Outside a machine's steel frame hangs a thin painted side cover. A console arm and a cable tray must be bolted through this cover to the frame behind it.

1. The frame's face and the cover's inner face are 56.5 mm apart. The cover is 1.9 mm thick and must not be crushed or bent.
2. The part is welded to the frame, on walls 152 mm high or more. The arm's place is centred 24 mm above the middle of a 152 mm wall, whose upper and lower edges are rounded to a 19 mm radius.
3. The arm's flange has four M8 screws on a 76 mm square, which reach up to 14.1 mm past the cover. The tray uses two of these places.
4. Worst load: the console weighs 20 kg, and someone leans on its outer edge with 200 N. Together that is about 300 N m at the cover.
5. 480 a year, four on each machine.

The part fills a gap and holds threads, so a solid block does it with the fewest steps: sawn from 101.6 mm square bar to 56.5 mm, drilled and tapped. A box folded from plate would save weight, but needs welds and inserts. At 4.6 kg the block's weight doesn't matter on a frame that stands still.

Because it reaches exactly to the cover's inner face, the flange clamps the sheet against solid steel.

Four M8 threads sit on the 76 mm square, 12.8 mm from the edges, and are 16 mm deep, so the longest screw doesn't bottom. The 300 N m tips the flange about its lower edge, 88 mm below the upper screws. That is 3.4 kN on two screws, or 1.7 kN each, about 47 MPa. S235 suits the weld to the frame. At the arm, the block's top 17 mm stand over the wall's rounded edge, up to 11 mm clear of it, so there it is welded along its lower edge and 84 mm up each side, not along the top. With a 4 mm throat the two side welds alone see about 32 MPa from the 300 N m, which they hold easily.

The part in build123d (millimetres):

```python
"""Mounting block. Bridges frame and skirt where the chain tray and the console arm are bolted on."""

from build123d import *

UP = (0, 0, 1)
SIDES = (-1, 1)
CUT = Mode.SUBTRACT
SHEET = 1.9
PITCH = {3: 0.5, 4: 0.7, 5: 0.8, 6: 1, 8: 1.25, 10: 1.5, 12: 1.75, 16: 1.5, 24: 3, 25: 1.5}
FRAME_X = 970
TUBE_W = 203.2
FRAME_OUT = FRAME_X + TUBE_W / 2
MOUNT_SIDE, MOUNT_BOLTS = 101.6, 76
SKIRT_X = 1130
MOUNT_REACH = SKIRT_X - SHEET - FRAME_OUT


def mid(span):
    return (span[0] + span[1]) / 2


def length(span):
    return span[1] - span[0]


def square(dx, dy, z=0, at=(0, 0)):
    """Four points on a rectangle."""
    return [(at[0] + i * dx / 2, at[1] + j * dy / 2, z) for i in SIDES for j in SIDES]


def facing(points, way=UP):
    """Places whose z axis looks along way."""
    return [Location(Plane(origin=p, z_dir=way)) for p in points]


def block(xs, ys, zs, mode=Mode.ADD):
    with Locations((mid(xs), mid(ys), mid(zs))):
        Box(abs(length(xs)), abs(length(ys)), abs(length(zs)), mode=mode)


def about(width, middle=0):
    return (middle - width / 2, middle + width / 2)


def holes(points, d, depth, way=UP):
    """Holes into a face that looks along way; a through thread is such a hole at its major diameter."""
    with Locations(*facing(points, way)):
        Cylinder(d / 2, depth, align=(Align.CENTER, Align.CENTER, Align.MAX), mode=CUT)


def tapped(points, d, depth, way=UP):
    """Blind threads; the tap drill runs three pitches deeper."""
    holes(points, d, depth, way)
    holes(points, round(d - PITCH[d], 1), depth + 3 * PITCH[d], way)


with BuildPart() as mount:
    block(about(MOUNT_SIDE), about(MOUNT_SIDE), (0, MOUNT_REACH))
    tapped(square(MOUNT_BOLTS, MOUNT_BOLTS, MOUNT_REACH), 8, 16)

result = mount.part
```
